In a walking toy, a crank has to move each leg 6 mm forward and back without letting it tilt; design the slide that joins them, 200,000 a year. The datum is the crankshaft's axis, with depth measured from the toy's centre plane. The crank's disc ends at depth 19.4. Its 3 mm pin circles at 6 mm radius and reaches depth 24, with a tapered point. Two fixed 4 mm steel rods run fore and aft at depth 23.5, 11 mm above and below the axis, and their supports begin 18 mm from it at each end. The leg has two 5.4 mm posts ending at depth 28.8, 6.5 mm before and behind the axis, for 2.6 mm screws driven from the crank's side. An upright rib on each post ends at depth 29.8 and reaches 7.5 mm above and below the axis. A child may pull the foot outward with 67 N, 90 mm below the axis and 22 mm before it. The slide gets no oil after assembly.

PA6 slides on steel without oil and is tough enough for the pull, so the carrier is one nylon moulding. Its plate is 22 mm long: at full stroke it ends 17 mm from the axis, 1 mm short of the rods' supports.

An upright slot, 3.25 mm wide, takes the crank's pin. It turns the circle into a straight stroke and lets the pin's rise and fall go free. A 0.7 mm funnel at its mouth helps the pin find it.

Each rod runs in two eyes at the plate's ends, bored 4.25 mm, which resist tilting better than one short eye. The pull puts 67 × 79/22 = 240 N on the upper rod, or 120 N of tension in each eye if they shared it equally. But the pull acts 22 mm before the axis, and the eyes' centres are 17 mm apart, so it also twists the carrier with 67 × 22/17 = 87 N, half of it on each rod. The upper rod's rear eye thus carries 120 + 43 = 163 N. Two 1.4 × 5 mm walls carry that at about 12 MPa. Slides from both ends form the bores. Two tubes reach out to the leg's posts, with upright ribs for the leg to bear on.

The model, in CadQuery:

```python
"""Carrier. z points outward, x along the rods, y up. The origin is on the crankshaft's axis, at depth 20."""

import math
import cadquery as cq

SIDES = (1, -1)  # left, right
WALL = 1.8
DRAFT = 0.7
CLEAR_D = 2.9
BOSS_D = 5.4
TUNNEL_D, TUNNEL_BORE, SPIGOT = 8.4, 5.6, 1  # the tube that takes a screw's head, and how deep the boss sits in its tip
LEAD_IN, FINE_LEAD_IN = 0.5, 0.3  # chamfers of spigots, pegs and slots; of small bores
THROW = 6
CARRIER_X, CARRIER_HALF, CARRIER_T, POST_Y, POST_X = 20, 11, 2.4, 6.5, 28.8
CRANK_PIN_D = 3
SLOT_FUNNEL = 0.7
ROD_RUN = 4.25
ROD_X = 23.5
ROD_Z = 11


def peg(z, way, d, length, draft=DRAFT):
    """A round post or hole on the z axis, d across at its start, that widens along way (1 up, -1 down) by the draft."""
    end = d / 2 + length * math.tan(math.radians(draft))
    return cq.Workplane(obj=cq.Solid.makeCone(d / 2, end, length, cq.Vector(0, 0, z), cq.Vector(0, 0, way)))


post, rod, lug = POST_X - CARRIER_X, ROD_X - CARRIER_X, ROD_RUN / 2 + 1.4
tip = post + SPIGOT

carrier = cq.Workplane("XY").rect(2 * CARRIER_HALF, 2 * (ROD_Z + lug)).extrude(CARRIER_T)

# eyes for the rods
eye = (
    cq.Workplane("YZ")
    .polyline([
        (-lug + 0.05, CARRIER_T),
        (lug - 0.05, CARRIER_T),
        (lug - 0.1, rod + lug),
        (-lug + 0.1, rod + lug),
    ])
    .close()
    .extrude(12, both=True)
    .edges("|X")
    .edges(">Z")
    .fillet(lug - 0.3)
)
for end in SIDES:
    drafted = (
        cq.Workplane("XY", origin=(end * (CARRIER_HALF - 2.5), 0, CARRIER_T))
        .rect(5, 10)
        .extrude(rod + lug + 1 - CARRIER_T, taper=1)
    )
    one_eye = eye.intersect(drafted)
    for level in SIDES:
        carrier = carrier.union(one_eye.translate((0, level * ROD_Z, 0)))

# tunnels and their buttresses
spread = 2 * (tip - 2) * math.tan(math.radians(DRAFT))
buttress = (
    cq.Workplane("XY", origin=(0, 0, 2))
    .rect(1.6 + spread, 2 * (ROD_Z - lug + 0.3) + spread)
    .extrude(tip - 2, taper=DRAFT)
)
tunnel = peg(tip, -1, TUNNEL_D, tip).union(buttress)
for end in SIDES:
    carrier = carrier.union(tunnel.translate((end * POST_Y, 0, 0)))

tunnel_holes = [
    peg(post, 1, BOSS_D + 0.2, SPIGOT, 3),
    peg(tip - LEAD_IN - 0.2, 1, BOSS_D + 0.2 - 0.4, LEAD_IN + 0.2, 45),
    cq.Workplane("XY", origin=(0, 0, post - WALL)).circle(CLEAR_D / 2).extrude(WALL),
    peg(post - WALL, -1, TUNNEL_BORE, post - WALL),
]
for end in SIDES:
    for hole in tunnel_holes:
        carrier = carrier.cut(hole.translate((end * POST_Y, 0, 0)))

# bores for the rods, with a lead-in at both ends
rod_bore = (
    cq.Workplane("XY")
    .polyline([
        (-CARRIER_HALF, 0),
        (CARRIER_HALF, 0),
        (CARRIER_HALF, ROD_RUN / 2 + FINE_LEAD_IN),
        (CARRIER_HALF - FINE_LEAD_IN, ROD_RUN / 2),
        (-CARRIER_HALF + FINE_LEAD_IN, ROD_RUN / 2),
        (-CARRIER_HALF, ROD_RUN / 2 + FINE_LEAD_IN),
    ])
    .close()
    .revolve(360, (0, 0, 0), (1, 0, 0))
)
for level in SIDES:
    carrier = carrier.cut(rod_bore.translate((0, level * ROD_Z, rod)))

# slot for the crank pin
slot_d = CRANK_PIN_D + 0.25
funnel_d = slot_d + 2 * SLOT_FUNNEL
slot = cq.Workplane("XY").slot2D(2 * THROW + 1 + slot_d, slot_d, 90).extrude(CARRIER_T)
funnel = cq.Workplane("XY").slot2D(2 * THROW + 1 + funnel_d, funnel_d, 90).extrude(SLOT_FUNNEL, taper=45)
carrier = carrier.cut(slot).cut(funnel)

result = carrier
```
